Air rises through a power module by natural draught, about 1.1 l/s, and this piece covers the opening at its bottom and again at its top: 4,000 a year. It must stop a 12 mm test finger and be earthed. Across the module, from the side wall's outer face, a slit 1.4 mm wide in the wall's rail opens at 5.8 mm; 2.9 mm screws, centred at 2.8 mm, run 7.2 mm into the rail from both ends. The circuit board's face is at 55 mm. The slit's middle lies 53.1 mm from the module's mid-height. The board has six 2 mm plated holes 50.85 mm from mid-height, at 18.75, 63.75 and 101.25 mm either side of mid-length. A card guide 6 mm wide grips the edge of the board, which is 1.6 mm thick, and reaches in to 52.5 mm from mid-height. The end plates are 234 mm apart.

One edge slides into the slit and the other is soldered to the board, so the grille needs no screws and is earthed by its joints. That asks for a metal that solders: DC01 steel, tinned after stamping.

There are 178 holes, 6.5 mm square at 7.5 mm pitch, about 7,500 mm² open, so 1.1 l/s passes at 0.15 m/s. The 1 mm webs set the sheet at 0.91 mm, because a punched web should be no narrower than the sheet is thick. At 4,000 a year a progressive die does the holes and bends.

Near the board the sheet steps inward by 2.3 mm to clear the card guide. Its lip ends in teeth that stand on the board, and six carry pegs 1.2 mm wide for the holes. The slit edge is cut back 1.2 mm over the last 11 mm at each end, clear of the screws. The piece is symmetric about mid-length, so one shape serves top and bottom.

The part in CadQuery (millimetres):

```python
"""Grille, as it sits at the module's bottom.

x runs from mid-length, y from the side wall's outer face, z up from the sheet's outer face, 53.6 mm below mid-height.
"""

from math import cos, radians, sin
import cadquery as cq

LENGTH = 234
BOARD_Y = 55
GRILLE_T = 0.91
GRILLE_R = 0.8
GRILLE_L = LENGTH - 0.6
VENT, VENT_PITCH, VENT_COLUMNS, VENT_ROWS, VENT_Y = 6.5, 7.5, 30, 6, 8.7
GRILLE_EDGE, GRILLE_CORNER, JOGGLE_Y, JOGGLE, JOGGLE_ANGLE = 4.4, 45.8, 50.7, 2.3, 45
LIP_L, TOOTH_W, TOOTH_FREE = 219, 1.5, 0.4  # the lip's teeth stand on the board
GRILLE_RELIEF = 1.2  # the edge is cut back at the end vents, clear of the screws in the wall's rail
PEG_COLUMNS = (1, 6, 12, 17, 23, 28)
PEG_FOOT = 3
PEG_W = 1.2
PEG_L = 3
COLUMN_X = [(k - (VENT_COLUMNS - 1) / 2) * VENT_PITCH for k in range(VENT_COLUMNS)]
RELIEF_X = COLUMN_X[-1] - VENT / 2
VENTS = [(x, VENT_Y + row * VENT_PITCH) for row in range(VENT_ROWS)
         for x in (COLUMN_X if row < VENT_ROWS - 1 else COLUMN_X[1:-1])]
JOGGLE_R = GRILLE_R + GRILLE_T / 2
JOGGLE_RUN = (JOGGLE - 2 * JOGGLE_R * (1 - cos(radians(JOGGLE_ANGLE)))) / sin(radians(JOGGLE_ANGLE))
LIP_H = BOARD_Y - JOGGLE_Y - 2 * JOGGLE_R * sin(radians(JOGGLE_ANGLE)) - JOGGLE_RUN * cos(radians(JOGGLE_ANGLE))


def bend(radius):
    """Step from end to end of a joggle bend; a negative radius steps back."""
    return radius * sin(radians(JOGGLE_ANGLE)), radius * (1 - cos(radians(JOGGLE_ANGLE)))


def section(run, height=0):
    """Section of the bent strip; without a height it ends square on the joggle's slope."""
    outer = GRILLE_R + GRILLE_T
    profile = (
        cq.Workplane("YZ")
        .moveTo(GRILLE_EDGE, 0)
        .lineTo(JOGGLE_Y, 0)
        .tangentArcPoint(bend(outer))
        .polarLine(run, JOGGLE_ANGLE)
    )
    if height:
        profile = (
            profile.tangentArcPoint(bend(GRILLE_R))
            .line(height, 0)
            .line(0, GRILLE_T)
            .line(-height, 0)
            .tangentArcPoint(bend(-outer))
        )
    else:
        profile = profile.polarLine(GRILLE_T, JOGGLE_ANGLE + 90)
    return (
        profile.polarLine(-run, JOGGLE_ANGLE)
        .tangentArcPoint(bend(-GRILLE_R))
        .lineTo(GRILLE_EDGE, GRILLE_T)
        .close()
    )


peg_x = [COLUMN_X[k] for k in PEG_COLUMNS]
grille = section(JOGGLE_RUN - TOOTH_FREE).extrude(LIP_L / 2, both=True)
for places, width, height in ((COLUMN_X, TOOTH_W, LIP_H), (peg_x, PEG_FOOT, LIP_H), (peg_x, PEG_W, LIP_H + PEG_L)):
    tooth = section(JOGGLE_RUN, height).extrude(width / 2, both=True)
    for x in places:
        grille = grille.union(tooth.translate((x, 0, 0)))

grille = grille.union(
    cq.Workplane("XY")
    .box(GRILLE_L, GRILLE_CORNER - GRILLE_EDGE, GRILLE_T, centered=(True, False, False))
    .translate((0, GRILLE_EDGE, 0))
)

vents = cq.Workplane("XY").pushPoints(VENTS).rect(VENT, VENT).extrude(GRILLE_T)
reliefs = (
    cq.Workplane("XY")
    .pushPoints([(-GRILLE_L / 2, GRILLE_EDGE), (GRILLE_L / 2, GRILLE_EDGE)])
    .rect(GRILLE_L - 2 * RELIEF_X, 2 * GRILLE_RELIEF)
    .extrude(GRILLE_T)
)

result = grille.cut(vents).cut(reliefs)
```
